The floor of a demolition robot's turret turns with the arm and passes its loads into a slewing ring. Datum: slew axis, x forward, y sideways.

Below it is the ring's inner race: 353.8 outside diameter, twelve tapped M12 holes on 316, the first straight ahead. The race must be centred. Its teeth are on the inside and mesh with a pinion at about x = 142. They need grease from above, and no rubble may fall on them.

On the axis a rotary union's spool comes up through the floor. It is 56 across, with two flats 46 apart that lie fore and aft, and the turret has to turn it.

Two upright plates, 10 thick, carry the arm. They stand at y = ±48 to ±58, from x = -200 to 215, and are welded on. Underneath, inside the ring, a block that stops the slewing is welded on at (-95, 0): 50 long, 40 wide and 40 deep. Side pods are held by M8 screws at (-90, ±178), (40, ±183) and (135, ±150).

Loads: 3.9 kN m tipping and 1.7 kN m slewing. Quantity: 60 a year.

Flatness under the ring matters most, and welding the arm's plates and the stop block on will warp the floor. So the plate is laser-cut from 15 mm S355 and welded first. The ring's seat is milled afterwards: 2 mm deep and 353.86 across, which centres the race and leaves 13 mm of plate.

Twelve 13.5 mm holes let the bolts go in from above. Tipping pulls the worst one with about 4 x 3.9 / (12 x 0.316) = 4.1 kN, which is light for M12.

To keep rubble off the teeth, the plate has one large opening, and the union's spool fills it. The opening copies the spool's shape with 0.8 mm of play, so its flats also turn the spool. Grease goes in at an M8x1 hole at (138, 22), over the mesh.

The outline is an eight-sided plate, 485 long and 400 wide, with corners of 25 mm radius. It reaches past the arm's plates at both ends and under all six pod screws, whose holes are tapped.

The model, in FreeCAD:

```python
"""Turret base."""

import math
import FreeCAD as App
import Part
from FreeCAD import Vector

RACE_R = 177
RING_PILOT = 2
INNER_SEAT = (145, RACE_R - 0.07)
MESH_NIPPLE = (138, 22)
SPOOL_D = 56
SPOOL_FLATS = 46
RING_INNER_PCD = 316
RING_BOLTS = 12
TURRET_T = 15
POD_SCREWS = [(-90, 178), (40, 183), (135, 150)]
CLEAR = {4: 4.5, 6: 6.6, 8: 9, 10: 11, 12: 13.5}  # clearance holes, ISO 273
SIDES = (1, -1)


def polar(r, angle, origin=(0, 0)):
    return (origin[0] + r * math.cos(math.radians(angle)), origin[1] + r * math.sin(math.radians(angle)))


def bolt_circle(pcd, count, first=0, centre=(0, 0)):
    return [polar(pcd / 2, first + 360 * k / count, centre) for k in range(count)]


def drill(shape, d, points, depth=60):
    return shape.cut([Part.makeCylinder(d / 2, 2 * depth, Vector(x, y, -depth)) for x, y in points])


def ring_seat(shape, radii, z):
    """Sinks the recess for a slewing ring, from z upward."""
    inside, outside = radii
    ring = Part.makeCylinder(outside, RING_PILOT, Vector(0, 0, z))
    ring = ring.cut(Part.makeCylinder(inside, RING_PILOT, Vector(0, 0, z)))
    return shape.cut(ring)


def spool(play=0, depth=60):
    width, flats = 2 * SPOOL_D, SPOOL_FLATS + play
    barrel = Part.makeCylinder((SPOOL_D + play) / 2, 2 * depth, Vector(0, 0, -depth))
    return barrel.common(Part.makeBox(width, flats, 2 * depth, Vector(-width / 2, -flats / 2, -depth)))


def turret_base_blank():
    """The rotary union's spool fills its one opening, and is turned by its flats."""
    corners = [Vector(x, s * y, 0) for s in SIDES for x, y in [(245, 80), (110, 200), (-110, 200), (-240, 80)][::s]]
    plate = Part.Face(Part.makePolygon(corners + corners[:1])).extrude(Vector(0, 0, TURRET_T))
    plate = plate.makeFillet(25, [e for e in plate.Edges if e.BoundBox.ZLength > TURRET_T / 2])
    plate = plate.cut(spool(0.8))
    plate = drill(plate, CLEAR[12], bolt_circle(RING_INNER_PCD, RING_BOLTS))
    return drill(plate, 8, [(x, s * y) for x, y in POD_SCREWS for s in SIDES])


base = turret_base_blank()
base = ring_seat(base, INNER_SEAT, 0)
base = drill(base, 8, [MESH_NIPPLE])  # M8x1

result = base
Part.show(result)
```
